A quadcopter's motor needs a shaft that joins its rotating bell to the bearings and holds the propeller, 8,000 a year. From the lower bearing's underside as zero, two bearings of 4 mm bore and 5.6 mm inner-ring diameter end at 12.2 mm; the aluminium bell has a 5.5 mm bore from its inner face at 14 mm to the propeller's seat at 18 mm, followed by a 6.2 mm hub and a 6 mm high M5 lock nut, and a fixed plug stands 2.5 mm below zero. Thrust pulls it upward with 17 N, the rotor must lift out for service, and the bell must not turn on it while the lock nut is run on or off.

Lift has to reach the lower bearing, yet the rotor must come out. An E-clip under that bearing does both. Its groove is 3.2 mm across, where 17 N makes only 2 MPa, and starts 0.2 mm down to leave room for a shim that sets the end play. The tail ends at 1.8 mm, 0.7 mm above the plug.

The journal is ground to 3.99 mm, so it slides into the bearings without loading the balls. A 5.4 mm step rests on the upper inner ring only. Above it, a 7 mm collar supports the bell, and the tightened nut clamps bell and propeller against it.

With the nut loose, only the fit stops the bell turning, so that seat is 5.535 mm, a 0.035 mm press. The 5 mm top, for the M5 thread, ends at 31.5 mm and stands 1.3 mm through the nut.

The part is turned, hardened and ground in 420 stainless, which keeps its journal size and resists damp grass.

The model, in build123d:

```python
"""Shaft."""

from build123d import *

SEAT_Z = 18
BELL_CEILING = 14
BELL_BORE = 5.5
STATOR_H = 7
STATOR_Z = 5.2
STATOR_TOP = STATOR_Z + STATOR_H
BEARING_BORE = 4
JOURNAL_D = BEARING_BORE - 0.01  # ground to a push fit, so that the rotor goes in and lifts out with no load on the balls
SHAFT_D = 5
SHAFT_TOP = 31.5
SHAFT_TAIL = 1.8
COLLAR_D, COLLAR_T, STEP_D, TIP_HOLE_D, TIP_HOLE_L = 7, 1.2, 5.4, 2.5, 5
SHIM_T = 0.2
GROOVE_D = 3.2
GROOVE_W = 0.65
LEAD_IN = 0.3
SHAFT_PRESS = 0.035  # the seat is ground to 5.535 h6 and the bell's bore is 5.5 H7, which leaves 0.015 to 0.035 of press; this fit alone holds the shaft while the propeller's lock nut is run on and off


def section(points):
    """The half section (r, z) of a round piece, ready to revolve about z."""
    with BuildSketch(Plane.XZ) as shape:
        Polygon(*points, align=None)
    return shape.sketch


journal, groove, seat, top, c = JOURNAL_D / 2, GROOVE_D / 2, (BELL_BORE + SHAFT_PRESS) / 2, SHAFT_D / 2, LEAD_IN
clip_top, clip_low, collar = -SHIM_T, -SHIM_T - GROOVE_W, BELL_CEILING - COLLAR_T
with BuildPart() as shaft:
    revolve(section([(0, -SHAFT_TAIL), (journal - c, -SHAFT_TAIL), (journal, c - SHAFT_TAIL), (journal, clip_low), (groove, clip_low), (groove, clip_top), (journal, clip_top),
                     (journal, STATOR_TOP), (STEP_D / 2, STATOR_TOP), (STEP_D / 2, collar), (COLLAR_D / 2, collar), (COLLAR_D / 2, BELL_CEILING), (seat, BELL_CEILING),
                     (seat, SEAT_Z - 0.7), (top, SEAT_Z - 0.2), (top, SHAFT_TOP - 0.5), (top - 0.5, SHAFT_TOP), (0, SHAFT_TOP)]), Axis.Z)
    with Locations((0, 0, SHAFT_TOP)):
        Hole(TIP_HOLE_D / 2, TIP_HOLE_L)

result = shaft.part
```
